Two suspension arms on each side of a tracked robot swing about one common pivot, which stands out from a side frame. Design that pivot. All distances run outward from the frame's mounting face.

- Frame: 8 mm steel plate with a 30.05 mm bore and four M8 threads on a 50 mm circle, at 45° to the horizontal.
- Arms: four bronze bushes of 25 mm bore, filling 29 to 49 mm and 127 to 147 mm.
- A 42 mm cap, held by one central M10 countersunk screw, keeps the arms on.
- Load: 3.3 kN upward, centred at 88 mm; the outer end has no support.
- The arms swing up to 15° up and 12° down, in mud and water, and the bushes get no grease.
- It must be replaceable without cutting or welding.
- Yearly need: 240.

This is a cantilever that is also a bearing journal in dirty water, so it needs strength, a hard surface and rust resistance. Stainless 420, quenched and tempered, gives all three. It is turned from bar, and journal and pilot are ground after hardening.

The journal is 24.9 mm across, which leaves 0.1 mm of play in the bushes before they are pressed in. It is 118.8 mm long for 118 mm of bushes and the space between them, so the cap does not clamp the arms. At its root the moment is 3.3 kN × 59.4 mm = 196 N m, and the stress 130 MPa. A sharp corner would raise that about threefold, and a grinding wheel cannot reach into one. So journal and pilot each meet their shoulder in an undercut, 2.5 mm wide and 0.3 mm deep, with a radius of 0.8 mm. It sinks 0.3 mm into the shoulder's face as well; otherwise the radius would ride on the edge of the plate's bore and hold the flange about 0.15 mm off the plate. The journal's root is 24.3 mm across and bears 139 MPa, or about 320 MPa at the radius, which the hardened steel withstands. The innermost bush still bears on at least 7.5 of its 10 mm.

Behind the journal a 35 mm shoulder stops the inner bush. A flange, 64 across and 9 thick, takes four M8 screws in 8.5 mm holes; the shoulder is slim enough to leave their heads free. A 30 mm pilot, 7 long, locates the stub in the plate. The outer end is tapped M10, 20 deep, for the cap.

The model, in build123d:

```python
"""Pivot stub. z points outward, and the frame's mounting face lies at z = -88."""

from build123d import *

HULL_X = 227
TRACK_X = 323
FRAME_T = 8
WALL_U = HULL_X - TRACK_X
FRAME_U = WALL_U + FRAME_T
PIVOT_D = 25
PIVOT_PILOT, PIVOT_FLANGE, PIVOT_FLANGE_T, PIVOT_PCD, BUSH_PLAY = 30, 64, 9, 50, 0.1
ARM_T = 8
ARM_FAR_U = 49
BUSH_FLANGE = 2
UNDERCUT, UNDERCUT_R, UNDERCUT_L = 0.3, 0.8, 3  # depth in journal and shoulder, radius, and length of the cut
R14, R14_PITCH = 13.16, 1.337  # ISO 7 R1/4
THREAD = {3: (0.5, 2.5), 4: (0.7, 3.3), 5: (0.8, 4.2), 6: (1, 5), 8: (1.25, 6.8), 10: (1.5, 8.5), 12: (1.75, 10.2), R14: (R14_PITCH, 11.8), 16: (2, 14)}  # pitch, tap drill
CUT = Mode.SUBTRACT


def spin(*corners):
    """Revolves a half section of (radius, z) about z."""
    with BuildSketch(Plane.XZ) as half:
        Polygon(*corners, align=None)
    revolve(half.sketch, Axis.Z)


def turned(start, outside, inside=(), edge=0.5):
    """A stepped round body from z = start; each step is (diameter, z at its end). Outer corners are chamfered."""
    def stairs(steps):
        starts = [start, *(z for _, z in steps)]
        return [Vector(d / 2, z) for (d, end), begin in zip(steps, starts) for z in (begin, end)]
    ring = stairs(outside) + stairs(inside or [(0, outside[-1][1])])[::-1]
    corners = []
    for a, b, c in zip(ring[-1:] + ring, ring, ring[1:] + ring[:1]):
        if edge and b.X and (b - a).cross(c - b).Z > 0 and min((b - a).length, (c - b).length) > 2.4 * edge:
            corners += [b + (a - b).normalized() * edge, b + (c - b).normalized() * edge]
        else:
            corners.append(b)
    spin(*corners)


def tapped(d, depth):
    """A blind tapped hole down from each current location, drilled three pitches deeper than its thread."""
    pitch, drill = THREAD[d]
    deep = depth + 3 * pitch
    with BuildPart(mode=Mode.PRIVATE) as hole:
        spin((0, 0), (d / 2, 0), (d / 2, -depth), (drill / 2, -depth), (drill / 2, -deep), (0, -deep - 0.3 * drill))
    add(hole.part, mode=CUT)


PIVOT_END = ARM_FAR_U + ARM_T + BUSH_FLANGE + 0.4
stock = 0
out, along = UNDERCUT_R - UNDERCUT, UNDERCUT_L / 2 - UNDERCUT  # from a corner to the middle of its undercut

with BuildPart() as stub:
    turned(WALL_U + 1, [(PIVOT_PILOT + stock, FRAME_U), (PIVOT_FLANGE, FRAME_U + PIVOT_FLANGE_T), (PIVOT_D + 10, -PIVOT_END),
                        (PIVOT_D - BUSH_PLAY + stock, PIVOT_END)])
    with BuildSketch(Plane.XZ) as undercuts:  # the grinding wheel runs out into them
        with Locations((PIVOT_PILOT / 2 + out, FRAME_U - along), ((PIVOT_D - BUSH_PLAY) / 2 + out, along - PIVOT_END)):
            SlotOverall(UNDERCUT_L, 2 * UNDERCUT_R, rotation=90)
    revolve(undercuts.sketch, Axis.Z, mode=CUT)
    with PolarLocations(PIVOT_PCD / 2, 4, 45):
        Hole(4.25)
    with Locations((0, 0, PIVOT_END)):
        tapped(10, 20)

result = stub.part
```
